Some sample tubes fit no drilled block. They are pressed into loose 6 mm metal beads, and this tub holds the beads in a heated well.

Datum: middle of the well's flat hot floor. The well is 153 x 96 mm at the floor and 153.9 x 96.9 at its rim, z 50. The lid's ceiling is at z 80. Two folding handles, bent from strip 1.5 thick and 4.5 high, pivot on 2 mm rivets at x ±37.5, z 52.7, on both long sides. Their arms are 95.8 apart inside. Folded, they lie round the tub's ends, 77 mm from the middle, and rest finger tabs on its rim at z 56.5. Raised, they must stop just past upright.

Heat enters through the floor only, up to 150 °C. Brim-full it weighs 1.4 kg. It is washed, wiped with ethanol and dried. Annual need: 2,400.

Heat has to cross from the well's floor into the beads, so the tub is aluminium with a floor faced flat after casting. Die casting gives thin even walls at this quantity: 1.8 mm sides and a 2.5 mm floor, all with 1° of draft.

The top is 151 x 95 mm. At the well's rim that leaves about 3 mm of play along the tub and 2 mm across. It grows only 0.4 mm at 150 °C, so it can't jam. The rim stands 6.5 mm above the well, where the handles can fold.

A pad on each long side, between the handles, reaches out flush with their arms. Its ends lie 2.6 mm from the pivots, so a raised arm, 2.25 mm from its centre line to its edge, meets the pad at about 95°. The pads end 0.5 mm above the well's rim.

The four 2 mm pivot holes are drilled in a jig. Inside, the floor's edge is rounded 1.5 mm for washing.

The part in CadQuery (millimetres):

```python
"""Tub."""

import cadquery as cq

DRAFT = 1
TUB, TUB_R, TUB_H, TUB_WALL, TUB_FLOOR = (151, 95), 4.5, 56.5, 1.8, 2.5
STRIP = 1.52
HANDLE_H = 4.5
HANDLE_GAP = (1.5, 0.4)
PIVOT_X = 37.5
PAD_GAP = 2.6
RIVET_D = 2
PIVOT_Z = TUB_H - STRIP - HANDLE_H / 2


def rounded_rect(length, width, radius):
    return cq.Sketch().rect(length, width).vertices().fillet(radius)


def tub_room():
    return (
        cq.Workplane("XY", origin=(0, 0, TUB_H))
        .placeSketch(
            rounded_rect(TUB[0] - 2 * TUB_WALL, TUB[1] - 2 * TUB_WALL, TUB_R - TUB_WALL)
        )
        .extrude(TUB_FLOOR - TUB_H, taper=DRAFT)
        .faces("<Z")
        .edges()
        .fillet(1.5)
    )


def tub_casting():
    tub = (
        cq.Workplane("XY", origin=(0, 0, TUB_H))
        .placeSketch(rounded_rect(*TUB, TUB_R))
        .extrude(-TUB_H, taper=DRAFT)
        .faces("<Z")
        .edges()
        .chamfer(1)
    )
    # pads between the handles, which stop them upright
    pads = (
        cq.Workplane("XY", origin=(0, 0, TUB_H))
        .rect(2 * (PIVOT_X - PAD_GAP), TUB[1] + 2 * (HANDLE_GAP[1] + STRIP))
        .extrude(-STRIP - HANDLE_H, taper=DRAFT)
    )
    return tub.union(pads).cut(tub_room())


rivet_holes = (
    cq.Workplane("XZ")
    .pushPoints([(s * PIVOT_X, PIVOT_Z) for s in (-1, 1)])
    .circle(RIVET_D / 2)
    .extrude(TUB[1], both=True)
)

result = tub_casting().cut(rivet_holes)
```
